A 32.5 kg robot arm with 14 kg in its hand stands on this foot. Heights are from the table; angles are from the cable's exit.

- Table: four M10 bolts with 20 mm washers on a 177 mm circle at 45°, 135° and so on; two 6 mm pins on a 195 circle at ±90°.
- Above: a ring seats at height 68, with a 100 pilot, twelve M5 on a 116 circle, the first 15° from the cable's exit, and a 5 mm dowel on the same circle, 7° from the exit, anticlockwise seen from above.
- Cable: 11 mm, through an M20 x 1.5 gland at height 36, then up through the middle. Its earth wire ends in an M4 lug.
- The underside needs a removable, splash-tight plate 1.5 thick that carries no load.
- Tilting moment: 353 N m at peak.
- 1,000 a year.

A hollow, flared foot with a cable room suits a casting, so I use A356 in sand with walls of 8 to 10 mm and machine the faces. It spreads from 152 mm at the top to 208 at the table.

The tilting moment pulls the worst bolt with about 2 × 353 / (4 × 0.0885) = 2 kN, which is little for M10. The bolts stand in 37 mm wide pockets on a 15 mm foot, spot-faced for the washers.

The cover plate lies in a 4.5 mm recess that passes inside four pads round the bolts. The pads reach the table, so clamping force goes straight down and never through the plate.

The deck is 11 mm thick and tapped through for the ring's M5 screws. A boss on the side gives the gland a flat seat, and a small one under the deck is faced bare for the earth lug.

CAD program (CadQuery, mm):

```python
"""Base. z = 0 on the table; the cable leaves toward -x. The program's angles start from +x, but the dowel's from -x, since BASE_SEAT turns it by 180 degrees."""

from math import cos, hypot, radians, sin, tan
import cadquery as cq

SHOULDER_HEIGHT = 165.2
PITCH = {3: 0.5, 4: 0.7}
CLEAR = {10: 11}
LARGE = dict(port_z=97.2, ring_t=9.5, port_bore=50, port_circle=58, screw=5, count=12, dowel=(5, 20, 7))  # J1, J2
BASE_H = SHOULDER_HEIGHT - LARGE["port_z"]
FOOT_R, FOOT_T, BASE_TOP_R, BASE_HOLLOW = 104, 15, 76, 1.5
FOOT_CIRCLE, POCKET_W, POCKET_ROOT = 88.5, 37, 77.7
SPOT_FACE, GLAND_SEAT = (21, 1), 30  # for M10 washers, ISO 7089
BASE_WALL, BASE_DECK = 9, 11
FOOT_PIN_D, FOOT_PIN_CIRCLE, FOOT_PIN_DEPTH = 6, 97.5, 8
COVER_R, COVER_RECESS, COVER_CIRCLE, COVER_LAND, COVER_CORNER = 92.5, 4.5, 73, 3.5, 7
GLAND_D = 20
GLAND_Z = 36
GLAND_FACE = 101
GLAND_BOSS = 36
EARTH_AT, EARTH_BOSS = (0, 61), 2


def polar(r, angle):
    return r * cos(radians(angle)), r * sin(radians(angle))


def underside(x, y, z):
    """A workplane that faces the table"""
    return cq.Workplane(cq.Plane((x, y, z), (1, 0, 0), (0, 0, -1)))


def tapped(work, d, depth):
    """Blind threads at their major diameter, with the tap drill two pitches deeper."""
    return work.cboreHole(d - PITCH[d], d, depth, depth + 2 * PITCH[d])


def pockets(z, inset, taper):
    """The room over the foot's bolts, open outward"""
    return (
        cq.Workplane("XY", origin=(0, 0, z))
        .polarArray(POCKET_ROOT + POCKET_W / 2 + 20, 45, 360, 4)
        .slot2D(40 + POCKET_W + 2 * inset, POCKET_W + 2 * inset)
        .extrude(BASE_H + 10, taper=taper)
    )


BASE_SEAT = cq.Workplane(cq.Plane((0, 0, BASE_H), (-1, 0, 0), (0, 0, 1)))
GLAND_PLACE = cq.Workplane(cq.Plane((-GLAND_FACE - 2, 0, GLAND_Z), (0, 1, 0), (-1, 0, 0)))

# The flared base with its bolt pockets and the gland's boss (toward -x)
middle_r, middle_z = (FOOT_R + BASE_TOP_R) / 2 - BASE_HOLLOW, (FOOT_T + BASE_H) / 2
body = (
    cq.Workplane("XZ")
    .moveTo(0, 0)
    .lineTo(FOOT_R, 0)
    .lineTo(FOOT_R - 0.6, FOOT_T)
    .threePointArc((middle_r, middle_z), (BASE_TOP_R, BASE_H))
    .lineTo(0, BASE_H)
    .close()
    .revolve(360, (0, 0, 0), (0, 1, 0))
)
boss = (
    cq.Workplane("YZ", origin=(-GLAND_FACE - 1, 0, 0))
    .moveTo(-GLAND_BOSS / 2 - 1.5, FOOT_T - 2)
    .lineTo(GLAND_BOSS / 2 + 1.5, FOOT_T - 2)
    .lineTo(GLAND_BOSS / 2, GLAND_Z)
    .threePointArc((0, GLAND_Z + GLAND_BOSS / 2), (-GLAND_BOSS / 2, GLAND_Z))
    .close()
    .extrude(31)
)
boss_face = cq.Plane((-GLAND_FACE, 0, GLAND_Z), (0, 1, 0), (1, 0, -tan(radians(2))))
boss = boss.cut(cq.Workplane(boss_face).rect(80, 80).extrude(-10))
body = body.union(boss).cut(pockets(FOOT_T, 0, -1.5))

# The room inside it
room = (
    cq.Workplane("XZ")
    .polyline([
        (0, 0),
        (COVER_R - COVER_LAND, 0),
        (COVER_R - COVER_LAND - 1, FOOT_T + 8),
        (middle_r - BASE_WALL, middle_z),
        (BASE_TOP_R - 5, BASE_H - BASE_DECK),
        (0, BASE_H - BASE_DECK),
    ])
    .close()
    .revolve(360, (0, 0, 0), (0, 1, 0))
    .cut(pockets(0, BASE_WALL, -2))
)

# Faced bare for the earth wire's lug
earth_boss = cq.Solid.makeCone(
    6.5, 6.5 - EARTH_BOSS * tan(radians(5)), EARTH_BOSS,
    cq.Vector(*EARTH_AT, BASE_H - BASE_DECK), cq.Vector(0, 0, -1),
)

# The cover's recess. It passes inside four pads, which carry the bolts' force to the table
cover_plan = (
    cq.Sketch()
    .circle(COVER_R)
    .parray(POCKET_ROOT + POCKET_W / 2, 45, 360, 4)
    .circle(POCKET_W / 2, mode="s")
    .reset()
    .vertices()
    .filter(lambda v: abs(v.Center().y) > 1 and hypot(v.Center().x, v.Center().y) > COVER_R - 0.1)
    .fillet(COVER_CORNER)
    .reset()
)

base = body.cut(room).union(cq.Workplane(obj=earth_boss))

# The shoulder's seat: pilot, screws and dowel
dowel_d, dowel_l, dowel_angle = LARGE["dowel"]
dowel_out = (dowel_l - LARGE["ring_t"]) / 2
base = (
    base.copyWorkplane(BASE_SEAT)
    .hole(2 * LARGE["port_bore"], BASE_DECK)
    .polarArray(LARGE["port_circle"], 180 / LARGE["count"], 360, LARGE["count"])
    .hole(LARGE["screw"], BASE_DECK)
    .pushPoints([polar(LARGE["port_circle"], dowel_angle)])
    .hole(dowel_d + 0.1, dowel_out + 0.7)
)

base = (
    base.copyWorkplane(cq.Workplane("XY", origin=(0, 0, FOOT_T)))
    .polarArray(FOOT_CIRCLE, 45, 360, 4)
    .cboreHole(CLEAR[10], *SPOT_FACE, FOOT_T)
)
base = base.cut(cq.Workplane("XY").placeSketch(cover_plan).extrude(COVER_RECESS))
base = tapped(base.copyWorkplane(underside(0, 0, COVER_RECESS)).polarArray(COVER_CIRCLE, 45, 360, 4), 3, 6)
base = tapped(base.copyWorkplane(underside(*EARTH_AT, BASE_H - BASE_DECK - EARTH_BOSS)), 4, 6)
base = (
    base.copyWorkplane(underside(0, 0, 0))
    .polarArray(FOOT_PIN_CIRCLE, 90, 360, 2)
    .hole(FOOT_PIN_D, FOOT_PIN_DEPTH)
)
base = base.copyWorkplane(GLAND_PLACE).cboreHole(GLAND_D, GLAND_SEAT, 3, 3 + 25)

result = base
```
